- Two are needed a year, one for each small robot arm.
- It steadies an upright that carries one shoulder bearing, so that the upright does not lean sideways on its turntable.
- Datum: the corner where the upright's outer face meets the turntable's top.
- Upright: flat bar 60 mm wide and 10 mm thick, with a hole for an M4 screw on its centre line, 15 mm up. The screw comes from the inner side.
- Turntable: 6 mm thick, with a hole for an M4 screw 26 mm out from the upright's face. The screw comes from below. The rim is 64 mm out.
- Load: the arm pushes sideways with 9 N at the shoulder axis, 166 mm up, or 1.5 N m at the foot.
- Indoor use.

The load is small: 1.5 N m over the 26 mm to the foot screw is about 58 N, easy for one M4. What matters is a square corner with room for threads.

I cut the gusset by laser from 10 mm 6061 aluminium plate. That thickness leaves 3 mm of metal on each side of an M4 thread tapped into the edge, so no bent flanges or nuts are needed. Both threads are 12 mm deep. One enters the upright edge 15 mm up, the other the foot 26 mm out, and the two holes do not meet.

The plate is 44 mm long and 45 mm high, which keeps it 20 mm inside the rim. A sloping edge takes off the outer corner, where it would carry nothing. It leaves 11 mm at the top and a 13 mm toe.

CAD program (CadQuery, mm):

```python
"""Gusset, drawn lying flat. The origin is the corner of upright and turntable, in the middle of the plate's thickness; x runs out from the upright, y up from the turntable."""

import cadquery as cq

UPRIGHT_T = 10
GUSSET_L = 44
GUSSET_H = 45
GUSSET_TOP = 11
GUSSET_TOE = 13
GUSSET_SCREW_Z = 15
GUSSET_FOOT_SCREW = 26
PITCH = {3: 0.5, 4: 0.7, 5: 0.8}
GUSSET_TAPS = [((0, GUSSET_SCREW_Z, 0), (1, 0, 0), 4, 12), ((GUSSET_FOOT_SCREW, 0, 0), (0, 1, 0), 4, 12)]


def tap_blind(body, taps):
    """Blind threads, the core drilled three pitches deeper."""
    for at, along, m, depth in taps:
        mouth = cq.Plane(origin=at, xDir=(0, 0, 1), normal=along)
        thread = cq.Workplane(mouth).circle(m / 2).extrude(depth)
        core = cq.Workplane(mouth).circle((m - PITCH[m]) / 2).extrude(depth + 3 * PITCH[m])
        body = body.cut(thread).cut(core)
    return body


GUSSET_OUTLINE = [(0, 0), (GUSSET_L, 0), (GUSSET_L, GUSSET_TOE), (GUSSET_TOP, GUSSET_H), (0, GUSSET_H)]

plate = cq.Workplane("XY").polyline(GUSSET_OUTLINE).close().extrude(UPRIGHT_T / 2, both=True)

result = tap_blind(plate, GUSSET_TAPS)
```
